- Earthed electrode cast inside a resin bushing; keeps the field of a 25 mm rod at 23.4 kV away from metal outside the resin.
- Datum: mid length on the rod's axis.
- Earthed metal outside runs from +23.5 (tank wall) to −18 (washers); the screen must reach past both.
- At least 14 mm of resin to the rod, and 3 mm outside, where the casting is 75.3 mm across at its narrowest near the ends.
- Four terminals hold it, at 90 degrees, at −13.5. Each has a 1.9 mm rivet spigot and a solder patch 5.5 mm across.
- Resin at up to 160 °C is injected from outside and must fill both sides as one mass.
- No press dies. Yearly need: 6,000.

Resin has to knit through the screen, so a plain tube is out. I punch 0.5 mm soft brass on a turret with 4 mm holes in 11 staggered rows, 58% open. The narrowest webs are about 0.8 mm, wider than the sheet is thick. One column stays plain for the weld when the sheet is rolled to 61 mm bore, which leaves 18 mm to the rod.

A cut edge would concentrate the field, so each end is curled half a turn outward, 4 mm across. The curl stays open for resin to fill. It brings the outside to 69 mm, leaving just over 3 mm of cover. At 56 mm long the screen passes the wall by 4.5 mm and the washers by 10.

Four of the holes are only 2 mm, for the rivets. The nearest large holes begin 2.8 mm from each rivet's centre, just clear of the solder.

The model, in CadQuery:

```python
"""Field screen. Rolled from sheet, welded along its plain column, and curled at both ends."""

import cadquery as cq

SCREEN_ID, SCREEN_L, SCREEN_T = 61, 56, 0.5
CURL_D = 4  # each end is rolled half a turn outward, away from the rod, and stays open to the resin
STRAIGHT_L = SCREEN_L - CURL_D
MESH_D, MESH_AROUND, MESH_ROWS, MESH_PITCH = 4, 40, 11, 4.5  # staggered; resin runs through them
MESH_Z = [(row - (MESH_ROWS - 1) / 2) * MESH_PITCH for row in range(MESH_ROWS)]
MESH_STEP = 360 / MESH_AROUND
SEAM_COLUMN = 5  # left plain, between two terminals
TERMINALS, TERMINAL_ROW = 4, 2  # riveted on at every 90 degrees, in the row at -13.5
RIVET_HOLE_D = 2
SCREEN_HOLES = [
    (RIVET_HOLE_D if row == TERMINAL_ROW and column % (MESH_AROUND // TERMINALS) == 0 else MESH_D,
     (column + row % 2 / 2) * MESH_STEP, z)
    for row, z in enumerate(MESH_Z) for column in range(MESH_AROUND) if column != SEAM_COLUMN
]

inner_r = SCREEN_ID / 2
curl_r = inner_r + CURL_D / 2  # centre of the curl
tip_r = inner_r + CURL_D
end_z = STRAIGHT_L / 2

screen = (
    cq.Workplane("XZ")
    .moveTo(inner_r, -end_z)
    .lineTo(inner_r, end_z)
    .threePointArc((curl_r, SCREEN_L / 2), (tip_r, end_z))
    .lineTo(tip_r - SCREEN_T, end_z)
    .threePointArc((curl_r, SCREEN_L / 2 - SCREEN_T), (inner_r + SCREEN_T, end_z))
    .lineTo(inner_r + SCREEN_T, -end_z)
    .threePointArc((curl_r, -SCREEN_L / 2 + SCREEN_T), (tip_r - SCREEN_T, -end_z))
    .lineTo(tip_r, -end_z)
    .threePointArc((curl_r, -SCREEN_L / 2), (inner_r, -end_z))
    .close()
    .revolve(360, (0, 0, 0), (0, 1, 0))
)

holes = cq.Compound.makeCompound([
    cq.Solid.makeCylinder(
        d / 2, 4 * SCREEN_T, cq.Vector(inner_r - 2 * SCREEN_T, 0, z), cq.Vector(1, 0, 0)
    ).rotate(cq.Vector(0, 0, 0), cq.Vector(0, 0, 1), angle)
    for d, angle, z in SCREEN_HOLES
])

result = screen.cut(holes)
```
